A toy quadcopter's rear deck needs a bright accent piece that wraps round the tail, in a silver colour against the black shell. In mm, with x from the centreline, y rearward and z above the floor:

- The deck lies at z 20.4 and is 0.9 thick. Its half width is 13.2 from y 5 to 16, and 6.4 at y 24.2.
- Four through holes of 1.4 locate the piece, at (±11.9, 6.5) and (±3, 21.6).
- The deck can be given ridges that follow the piece's underside.
- Behind y 16 the rear arms swing past the deck's edge, under the piece. Their tops reach z 20.1 there.
- Stay within x ±17, y -4 to 28 and below z 24, where rotor blades pass.
- It carries no load in flight, but must not come off when the 31 g craft falls 1 m.
- 200,000 a year.

Silver has to differ from the black shell, so this is a piece of its own: moulded ABS, sprayed with about 20 µm of paint. ABS takes both paint and cement well.

The shape is one band of facets that runs from one shoulder round the tail to the other, 1.05 to 1.4 mm thick measured upright. Square to the two steep facets beside the tail, that leaves about 0.9 mm. Its upper edges are rounded by 0.4 mm, and the two front points are cut off at y -1.4, since sharp tips would chip.

Four 1.2 mm pegs drop into the 1.4 mm holes and end at z 19.6, 0.1 mm short of the deck's underside. The 0.1 mm round each peg leaves room for cement and for scatter between four holes. The pegs are masked when the piece is sprayed, so the cement bonds to bare ABS.

The model, in CadQuery:

```python
"""Tail trim."""

import math
import cadquery as cq

PLAY = 0.1
DECK_Z = 10.4
WAIST_SPLIT = 19.5
OVER_ALL, BESIDE_ALL = 26, 16
NOSE_END = -19
TRIM_ROWS = [((10.1, -2.3, 22.7), (15.2, 4.6, 20.8), 1.2), ((11.5, 13.6, 21.7), (13.7, 16.6, 21.35), 1.05), ((8.2, 18.9, 22.2), (8.3, 24, 22.6), 1.1), ((7.5, 19.2, 22.2), (7.3, 24.3, 22.6), 1.4), ((6.7, 19.5, 21.5), (6.3, 24.9, 21.5), 1.1)]
TRIM_FRONT, TRIM_EDGE_R = -1.4, 0.4  # its points are blunted
TRIM_PEGS, PEG_D, PEG_TOP = [(11.9, 6.5), (3, 21.6)], 1.2, 21.3


def on_side(points, side):
    return [(side * p[0], *p[1:]) for p in points]


def trim_section(inner, outer, t):
    """An upright section from inner to outer, t thick, with its two top corners rounded."""
    across = cq.Vector(outer[0] - inner[0], outer[1] - inner[1], 0)
    plane = cq.Plane(origin=(inner[0], inner[1], 0), xDir=across, normal=across.cross(cq.Vector(0, 0, 1)))
    width, z_in, z_out = across.Length, inner[2], outer[2]
    slope = math.atan2(z_out - z_in, width)
    c, s = math.cos(slope), math.sin(slope)
    # from each sharp corner to the ends of its arc
    run_in = TRIM_EDGE_R * math.tan((math.pi / 2 - slope) / 2)
    run_out = TRIM_EDGE_R * math.tan((math.pi / 2 + slope) / 2)
    return (
        cq.Workplane(plane)
        .moveTo(0, z_in - t)
        .lineTo(0, z_in - run_in)
        .tangentArcPoint((run_in * c, z_in + run_in * s), relative=False)
        .lineTo(width - run_out * c, z_out - run_out * s)
        .tangentArcPoint((width, z_out - run_out), relative=False)
        .lineTo(width, z_out - t)
        .close()
        .val()
    )


def trim_sections():
    """Sections of the tail trim from one tip to the other."""
    rows = [*TRIM_ROWS, *((*on_side(row[:2], -1), row[2]) for row in reversed(TRIM_ROWS))]
    return [trim_section(*row) for row in rows]


trim = cq.Workplane(obj=cq.Solid.makeLoft(trim_sections(), True))

front = (
    cq.Workplane("XY")
    .box(2 * BESIDE_ALL, TRIM_FRONT - NOSE_END, OVER_ALL - DECK_Z, centered=(True, False, False))
    .translate((0, NOSE_END, DECK_Z))
)
trim = trim.cut(front)

pegs = (
    cq.Workplane("XY", origin=(0, 0, WAIST_SPLIT + PLAY))
    .pushPoints([*TRIM_PEGS, *on_side(TRIM_PEGS, -1)])
    .circle(PEG_D / 2)
    .extrude(PEG_TOP - WAIST_SPLIT - PLAY)
)
trim = trim.union(pegs)

result = trim
```
